Two sheet covers meet edge to edge on the front of a painting robot's column. Behind that seam we need something that both can be screwed to, so that they lie flush and come off separately for service.

Measure sideways from the seam and upward from the covers' lower edge. The covers are 2 mm sheet, 377 mm high. Each has two 5.5 mm holes, 10 mm from the seam, at heights of 21 and 351 mm. The welded steel mast stands behind. Its upright is a tube with corners rounded to 5 mm. The front face is 15 mm behind the covers' inner faces. The tube begins 3 mm to the right of the seam and runs on to the right for 40 mm, and its face is flat from 8 to 38 mm.

The load is only the covers' weight and a hand pulling at them. Paint mist gets in. One per robot, 200 a year.

The 15 mm between covers and upright sets the thickness, so a plain 40 × 15 mm flat bar in S235 fills it with no machining. Centred on the seam, it reaches 20 mm to each side. That leaves 10 mm of steel beyond each row of screws, and the bar overlaps the upright by 17 mm for welding, 12 mm of it on the flat face and the rest over the rounded corner.

It is 364 mm long, from 4 to 368 mm, so it stays hidden behind the covers at both ends. Four M4 threads, 8 mm deep, take the cover screws. Thick bar holds such a thread by itself, where sheet would need inserts. The work is a saw cut and four tapped holes. The strip is powder coated together with the mast.

CAD program (CadQuery, mm):

```python
"""Column strip, placed as in the robot: the seam is at x = -104, the covers' lower edge at z = 1137, and the front looks to -y."""

import cadquery as cq

SHEET = 2  # the covers' thickness
MAST_FRONT = -90
CABINET_TOP = 1136
COLUMN_FRONT = -107
COLUMN_HALF = 103
HEAD_LOW = 1515
BOTH = (-1, 1)

SEAM_X = -COLUMN_HALF - 1
COLUMN_SCREWS = [(SEAM_X + s * 10, z) for s in BOTH for z in (1158, 1488)]

strip = cq.Workplane("XY", origin=(SEAM_X, COLUMN_FRONT + SHEET, CABINET_TOP + 5)).box(
    40,
    MAST_FRONT - (COLUMN_FRONT + SHEET),
    (HEAD_LOW - 10) - (CABINET_TOP + 5),
    centered=(True, False, False),
)
screw_holes = (
    cq.Workplane("XZ", origin=(0, COLUMN_FRONT, 0))
    .pushPoints(COLUMN_SCREWS)
    .circle(4 / 2)
    .extrude(-10)
)

result = strip.cut(screw_holes)
```
